Going upstairs, a prosthetic foot can catch its toe under the edge of a step. The front of this foot is a thin carbon plate, flat on top, and it needs a soft cover there.

Measure from the point under the ankle, in millimetres, with X toward the heel and Y outward. The area to cover runs forward from X−122 to the plate's tip at X−193. Its edge follows a band round three circles: (−128,−1) radius 38; (−166,3) radius 27; (−167,−11) radius 22. The cover is bonded on and has to bend with the plate at each step. It may rise up to 10 mm above the plate and should be low at the very tip, so that it slides out from under a stair edge. Indoor use; five a year.

Rubber cushions the knock and bends with the carbon, so the pad can cover the whole toe in one piece. It is cut out of 8 mm sheet and shaped on the mill, which needs no mould for five a year. The flat underside is the sheet's own face and gives the full area for bonding.

The outline follows the plate, so that no carbon edge is left bare on top. Along the sides the upper edge is rounded by 4 mm. From X−170 the top slopes down, and at the tip only about 1.5 mm of rubber remain. A stair edge that meets the toe from the front is led up the slope and doesn't catch on a step.

A pad that ends at X−122 in a square face 8 mm high can catch from behind. If the foot has gone more than 71 mm under the tread of an open stair, such a face hooks on the edge as the foot is drawn back, and the wearer may fall. So the top slopes down toward the heel as well, from full height at X−147 to a feather edge at X−122, which is ground before the pad is bonded on, so that no step is left.

Between the two slopes the top is flat. Even a hollow only 1 mm deep leaves a step on which the corner of a tread can catch as the foot is drawn back, and nothing needs one.

CAD program (CadQuery, mm):

```python
"""Toe pad. Z counts up from the floor; the carbon plate's top lies at Z14."""

import math
import cadquery as cq


def polar(radius, angle, about=(0, 0)):
    return about[0] + radius * math.cos(math.radians(angle)), about[1] + radius * math.sin(math.radians(angle))


def waist(a, b, radius):
    """The hollow arc that blends lobe a into lobe b; a lobe is (x, y, radius)."""
    ra, rb, span = a[2] + radius, b[2] + radius, math.dist(a[:2], b[:2])
    turn = math.atan2(b[1] - a[1], b[0] - a[0]) - math.acos((ra ** 2 + span ** 2 - rb ** 2) / (2 * ra * span))
    return *polar(ra, math.degrees(turn), a), -radius


def tangents(lobes):
    """The ways at which a band, laid anticlockwise round the lobes, leaves each of them; a negative radius is a hollow."""
    return [math.degrees(math.atan2(b[1] - a[1], b[0] - a[0]) - math.acos(round((a[2] - b[2]) / math.dist(a[:2], b[:2]), 12))) for a, b in zip(lobes, lobes[1:] + lobes[:1])]


FOREFOOT_TOP = 14
TOE_PAD_TOP = 22
TOE_PAD_EDGE = 4
_heel, _ball = (42, 0, 36), (-128, -1, 38)
FOOT = [_heel, waist(_heel, _ball, 2500), _ball, (-166, 3, 27), (-167, -11, 22), _ball, waist(_ball, _heel, 900)]
BALL_X = -122
NOSE_LINE = [(-170, TOE_PAD_TOP), (-195, FOREFOOT_TOP + 1)]  # the toe pad slopes to its tip
REAR_LINE = [(-147, TOE_PAD_TOP), (BALL_X, FOREFOOT_TOP)]  # and toward the heel, to a feather edge, which is ground


def outline(plane, lobes):
    """Draws a band laid anticlockwise round the lobes."""
    ways = tangents(lobes)
    band = plane.moveTo(*polar(lobes[0][2], ways[-1], lobes[0]))
    for k, (lobe, following) in enumerate(zip(lobes, lobes[1:] + lobes[:1])):
        turn = (ways[k] - ways[k - 1]) % 360 - 360 * (lobe[2] < 0)
        band = band.threePointArc(*[polar(lobe[2], ways[k - 1] + turn * f, lobe) for f in (0.5, 1)])
        ends = [polar(c[2], ways[k], c) for c in (lobe, following)]
        if math.dist(*ends) > 0.001:
            band = band.lineTo(*ends[1])
    return band.close()


nose = (
    cq.Workplane("XZ")
    .polyline([*NOSE_LINE, (NOSE_LINE[1][0], TOE_PAD_TOP)])
    .close()
    .extrude(50, both=True)
)
# all that lies behind the rear slope and the ball of the foot
rear = (
    cq.Workplane("XZ")
    .polyline([*REAR_LINE, (BALL_X, 0), (100, 0), (100, TOE_PAD_TOP)])
    .close()
    .extrude(50, both=True)
)

pad = (
    outline(cq.Workplane("XY", origin=(0, 0, FOREFOOT_TOP)), FOOT)
    .extrude(TOE_PAD_TOP - FOREFOOT_TOP)
    .faces(">Z")
    .edges()
    .fillet(TOE_PAD_EDGE)
    .cut(rear)
    .cut(nose)
)

result = pad
```
